- White trim on the outside of a robot's wheel; it also holds the wheel's centre cap, which must come off for service.
- 6,000 a year, indoors, no load beyond the cap's snap and a careless foot.
- Datum: the wheel's inner face; sizes run outward.
- Hub: flat front face at 23.5, from 91 to 139 across; inside that it rounds off, with a radius of 3.7, into a dish 83.6 across at the narrowest. Three bosses in the dish end at 22, on a radius of 34.5, for 2.9 tapping screws with heads 5.5 across and 2.4 high.
- Tyre: surrounds the trim at 118.4 across and ends at 27.
- Cap: 82 across, rests at 27. Its snap tabs fit a bore of 60 and hook under an edge at 22.
- No screws may show.

The cap can hide the screws if they sit low enough. So the ring has two levels: a visible face at 27, flush with the tyre, and a sunk floor from 22 to 24 that rests on the hub's bosses. A head of 2.4 on that floor ends at 26.4, which is 0.6 under the cap.

The floor's inner edge is the 60 bore that the cap's tabs hook under. A small chamfer at its top leads them in. The sunk part is 77 across, so the 82 cap rests on the face all round with 2.5 of overlap.

White ABS needs no paint and moulds well at a wall of 2. A solid ring 3.5 thick over the hub's face would sink, so the face is a 2 mm skin. It stands on a narrow rim at its outer edge, 118 across, which touches the hub at 23.5. The wall down to the floor is about 81 across outside and clears the hub's dish.

The model, in CadQuery:

```python
"""Wheel ring."""

import cadquery as cq

TYRE_W = 27
RING_R, CAP_R = 59, 41
RIM_W = 23.5
RING_BORE, RING_FLOOR, RING_SCREW_R, RING_T = 30, 22, 34.5, 2

face, dish = TYRE_W, CAP_R - 2.5
ring = (
    cq.Workplane("XZ")
    .polyline([
        (RING_BORE, RING_FLOOR),
        (dish + RING_T, RING_FLOOR),
        (dish + RING_T + 0.1, face - RING_T),
        (RING_R - 1.5, face - RING_T),
        (RING_R - 1.4, RIM_W),
        (RING_R, RIM_W),
        (RING_R - 0.1, face - 0.5),
        (RING_R - 0.6, face),
        (dish, face),
        (dish - 0.1, RING_FLOOR + RING_T),
        (RING_BORE + 0.5, RING_FLOOR + RING_T),
        (RING_BORE, RING_FLOOR + RING_T - 0.8),
    ])
    .close()
    .revolve(360, (0, 0, 0), (0, 1, 0))
    .copyWorkplane(cq.Workplane("XY", origin=(0, 0, face)))
    .polarArray(RING_SCREW_R, 0, 360, 3)
    .hole(2 * 1.6)
)

result = ring
```
